- Holds the controls behind the muscle panel of a demonstration forearm, and fixes panel and controls to the shell.
- Datum: elbow axis z = 0, middle x = 0, back of the arm +Y; mm.
- Panel's back: y = 5.6. Four M2.5 anchor screws come through at z = −12.5, x = −20, −11.5, −3 and 5.5, with nuts behind.
- Shell seat: y = 26.5, z = 28, for one 2.9 mm screw from outside.
- Board: 38 × 25, face at y = 11, centre z = 42.5, two 2.2 mm screws at x = ±15.5.
- Facing backward at y = 30: supply socket (M8) at (−8.5, 3.8), push button (M7) at (1.5, 11.3), snap-in rocker 19 × 13 at (15, 6), upright.
- Heater leads leave the panel between z = −1 and 10, x = −20 to 0. Keep clear of them.
- 10 a year, indoors.

Panel, board, controls and shell seat lie at four depths and have to hang together, so one sintered PA12 piece replaces a set of brackets and screws.

A 2 mm bar lies under the anchor nuts, so the screws that hold the muscles also hold the carrier. From it a 3 mm shelf runs back to an upright plate with the three cut-outs. This plate is 2 mm thick, which suits the rocker's snap catches and the two panel nuts. Gussets at both ends stiffen it against the push of a plug.

From the plate a tongue 16 mm wide reaches up to a 7 mm boss for the shell's screw, with a 2.3 mm pilot hole. The boss stands 0.3 mm proud of the tongue, so only the boss touches the seat.

The board sits on a cross bar with two bosses. A spine 6 mm wide joins this bar to the shelf at x = 13, beside the heater leads.

CAD program (build123d, mm):

```python
"""Carrier. Carries board, supply socket, grip button and stop switch behind the panel, clear of the heaters.
A 13 mm socket spanner, up to 19 mm in outside diameter, reaches the supply socket's nut from the front before the button is in"""

from build123d import *

PILOT_D = 1.7
BOSS_D = 6
PANEL_W = 47
PANEL_T = 4
PANEL_Y = 1.6
PANEL_BACK = PANEL_Y + PANEL_T
ANCHOR_Z, ANCHOR_PITCH = -12.5, 8.5
ANCHORS = [-20 + i * ANCHOR_PITCH for i in range(4)]
ANCHOR_HOLE = 2.9
ANCHOR_BAR_T = 2
BOARD_Y = 11
BOARD_Z = 42.5
BOARD_HOLE_X = 15.5
FASCIA_Y, FASCIA_T, FASCIA_SIDES, FASCIA_Z, GUSSET_T = 30, 2, (-20, 23.5), 6, 1.6
JACK_X = -8.5
JACK_Z = 3.8
BUTTON_X = 1.5
BUTTON_Z = 11.3
SWITCH_X = 15
BUTTON_THREAD = 7
CARRIER_T, CARRIER_SCREW_Z, CARRIER_SEAT_Y, CARRIER_PILOT = 3, 28, 26.5, 2.3
CARRIER_TONGUE_W, SHELF_Z, SPINE_X = 16, ANCHOR_Z + 3.7, 13


def side(x=0):
    """Sketch plane (y, z), facing +X."""
    return Plane.YZ.offset(x)


def front(y=0):
    """Sketch plane (x, z), facing -Y."""
    return Plane.XZ.offset(-y)


def disc(plane, diameter, at=(0, 0)):
    with BuildSketch(plane) as sketch:
        with Locations(at):
            Circle(diameter / 2)
    return sketch.sketch


def outline(plane, corners, grow=0):
    """A polygon of corners (u, v) or (u, v, radius)."""
    with BuildSketch(plane) as sketch:
        points = [c[:2] for c in corners]
        area = sum(a[0] * b[1] - a[1] * b[0] for a, b in zip(points, points[1:] + points[:1]))
        Polygon(*(points if area > 0 else points[::-1]), align=None)
        for u, v, *radius in corners:
            if radius:
                fillet(sketch.vertices().sort_by_distance((u, v, 0))[0], radius[0])
        if grow:
            offset(amount=grow)
    return sketch.sketch


seat, bar, inside = PANEL_BACK + ANCHOR_BAR_T, PANEL_BACK + CARRIER_T, FASCIA_Y - FASCIA_T
shelf, top, (left, right) = SHELF_Z, FASCIA_Z + 13, FASCIA_SIDES
with BuildPart() as carrier:
    # Anchor bar, shelf and fascia
    extrude(outline(side(), [(PANEL_BACK, ANCHOR_Z - 4.5), (seat, ANCHOR_Z - 4.5, 1), (seat, shelf), (PANEL_BACK, shelf)]), PANEL_W / 2, both=True)
    extrude(outline(side(left), [(PANEL_BACK, shelf), (FASCIA_Y, shelf, 4), (FASCIA_Y, top), (inside, top), (inside, shelf + CARRIER_T, 1), (PANEL_BACK, shelf + CARRIER_T)]),
            right - left)
    for x in (left, right - GUSSET_T):
        extrude(outline(side(x), [(bar + 3, shelf + 1), (inside + 1, shelf + 2), (inside + 1, top)]), GUSSET_T)
    # Spine, beside the heaters' leads
    extrude(outline(side(SPINE_X), [(PANEL_BACK, shelf + 1), (bar, shelf + 1), (bar, BOARD_Z), (PANEL_BACK, BOARD_Z)]), 3, both=True)
    # Tongue and boss for the forearm's screw
    tongue = [(inside + 1, top - 2.5), (inside + 1, top), (CARRIER_SEAT_Y - 0.3, top + 1), (CARRIER_SEAT_Y - 0.3, CARRIER_SCREW_Z), (CARRIER_SEAT_Y - 4, CARRIER_SCREW_Z),
              (CARRIER_SEAT_Y - 4, top - 2.5, 2)]
    extrude(outline(side(), tongue), CARRIER_TONGUE_W / 2, both=True)
    extrude(disc(front(CARRIER_SEAT_Y), 7, (0, CARRIER_SCREW_Z)), 8)
    extrude(disc(front(CARRIER_SEAT_Y), CARRIER_PILOT, (0, CARRIER_SCREW_Z)), 8, mode=Mode.SUBTRACT)
    # Cross bar and bosses for the board
    with BuildSketch(front(bar)):
        with Locations((0, BOARD_Z)):
            SlotCenterToCenter(2 * BOARD_HOLE_X, BOSS_D + 1)
    extrude(amount=CARRIER_T)
    for hand in (1, -1):
        extrude(disc(front(BOARD_Y), BOSS_D, (hand * BOARD_HOLE_X, BOARD_Z)), BOARD_Y - bar)
        extrude(disc(front(BOARD_Y), PILOT_D, (hand * BOARD_HOLE_X, BOARD_Z)), 10, mode=Mode.SUBTRACT)
    with BuildSketch(front(bar)):
        with Locations(*[(x, ANCHOR_Z) for x in ANCHORS]):
            Circle(ANCHOR_HOLE / 2 + 0.1)
    extrude(amount=CARRIER_T, mode=Mode.SUBTRACT)
    # Cut-outs: M8 barrel socket 5.5 x 2.1, M7 push button, and 19 x 13 rocker
    with BuildSketch(front(FASCIA_Y)):
        with Locations((JACK_X, JACK_Z)):
            Circle(8.3 / 2)
        with Locations((BUTTON_X, BUTTON_Z)):
            Circle((BUTTON_THREAD + 0.3) / 2)
        with Locations((SWITCH_X, FASCIA_Z)):
            Rectangle(12.9, 19.2)
    extrude(amount=FASCIA_T, mode=Mode.SUBTRACT)

result = carrier.part
```
